A roller chain moves the carriage of a jib and returns round an idler at the jib's tip. This part carries the idler and a small camera. The datum is the outer face of the tip plate, at the height of the idler's axis.

- It is joined to that upright steel plate, which ends 43 mm below the axis.
- Idler: on an M12 bolt, 30 mm out when new. The chain's centreline lies 16 mm from this part's side face.
- Chain: 12.7 mm pitch. The idler must move out far enough to remove two links as the chain wears, and inward a little for joining it.
- Tension screw: M8 × 50, threaded through the tip plate, with a 6.8 mm lock nut between its head and the plate's inner face. It pushes the idler's bolt outward through a sleeve, 10 mm beyond this part's other side face.
- Load: up to 1.6 kN toward the plate.
- Camera: 0.35 kg, hanging 52 mm out on an M8 stem that screws in 10 mm from below.
- Rain and dust; 120 a year.

Chain wear sets the main feature, a slot for the idler's bolt. Removing two links shortens the loop by 25.4 mm and brings the idler in by 12.7 mm. The slot is 13.5 mm wide and lets the bolt move 20 mm: 14 mm outward from new and 6 mm inward. So the slot lets the idler take up two links' worth of wear before they come out. The tension screw falls 2.85 mm short of that: its head meets the lock nut after 9.85 mm. An M8 × 60 screw must then replace it, but not from new, when the longer screw's head would stand in the way of the carriage's probe. For the same reason the M8 × 50 must go back in when the two links come out, as the idler is then back where it was when new.

The lug is a 12 mm S235 plate, 70 mm long and 66 mm high, laser cut and welded by its end to the tip plate. The chain pulls 22 mm beside its middle. Across the slot that gives 1,600 × 22 / 1,260 = 28 MPa in bending, plus under 3 MPa direct. If the tension screw takes the whole pull, 16 mm on the other side of the middle, bending rises to 1,600 × 38 / 1,260 = 48 MPa, about a fifth of the steel's 235 MPa yield.

The thickness also leaves room for an M8 thread in the lower edge, 14 mm deep, for the camera; its drilled point stops about 6 mm below the slot. The outer corners are rounded to 10 mm.

CAD program (build123d, mm):

```python
"""Idler lug, drawn lying flat: x points out from the tip plate's outer face, and y is up from the idler's axis."""

from build123d import *

X, Y, Z = Vector(1, 0, 0), Vector(0, 1, 0), Vector(0, 0, 1)
THICK = 12
FLANGE_T = 15
CLEAR = {4: 4.5, 5: 5.5, 6: 6.6, 8: 9, 10: 11, 12: 13.5, 16: 17.5}  # clearance holes
PITCH = {4: 0.7, 5: 0.8, 6: 1, 8: 1.25, 10: 1.5, 12: 1.75, 16: 2}
TIP_X = 3395
TIP_T = FLANGE_T
CHAIN_PITCH = 12.7
CHAIN_LINKS = 480
SPROCKET_TEETH = 19
CHAIN_RUN = (CHAIN_LINKS - SPROCKET_TEETH) / 2 * CHAIN_PITCH
DRIVE_X = 513
IDLER_X = DRIVE_X + CHAIN_RUN
LUG_H = 66
CAMERA_X = 3462
UP = (Align.CENTER, Align.CENTER, Align.MIN)


def at(origin, z=Z, x=None):
    """A place by its origin and the ways in which its z and x point."""
    return Plane(origin, x_dir=x or (Y if abs(Vector(z).X) > 0.99 else X), z_dir=z).location


def bore(points, way, diameter, depth):
    """Holes into the part that is open, from these points along way."""
    with Locations(*[at(p, way) for p in points]):
        Cylinder(diameter / 2, depth, align=UP, mode=Mode.SUBTRACT)


def tapping_depth(size, depth):
    return depth + 3 * PITCH[size]


def tapped(points, way, size, depth):
    """Blind threads, with the tap drill's hole and point beyond them."""
    core = size - PITCH[size]
    bore(points, way, size, depth)
    bore(points, way, core, tapping_depth(size, depth))
    with Locations(*[at(Vector(p) + way * tapping_depth(size, depth), way) for p in points]):
        Cone(core / 2, 0, 0.3 * core, align=UP, mode=Mode.SUBTRACT)


root = TIP_X + TIP_T
with BuildPart() as lug:
    with BuildSketch():
        Rectangle(70, LUG_H, align=(Align.MIN, Align.CENTER))
        fillet(vertices().group_by(Axis.X)[-1], 10)
        with Locations((IDLER_X - root + 4, 0)):
            SlotCenterToCenter(20, CLEAR[12], mode=Mode.SUBTRACT)
    extrude(amount=THICK)
    tapped([(CAMERA_X - root, -LUG_H / 2, THICK / 2)], Y, 8, 14)

result = lug.part
```
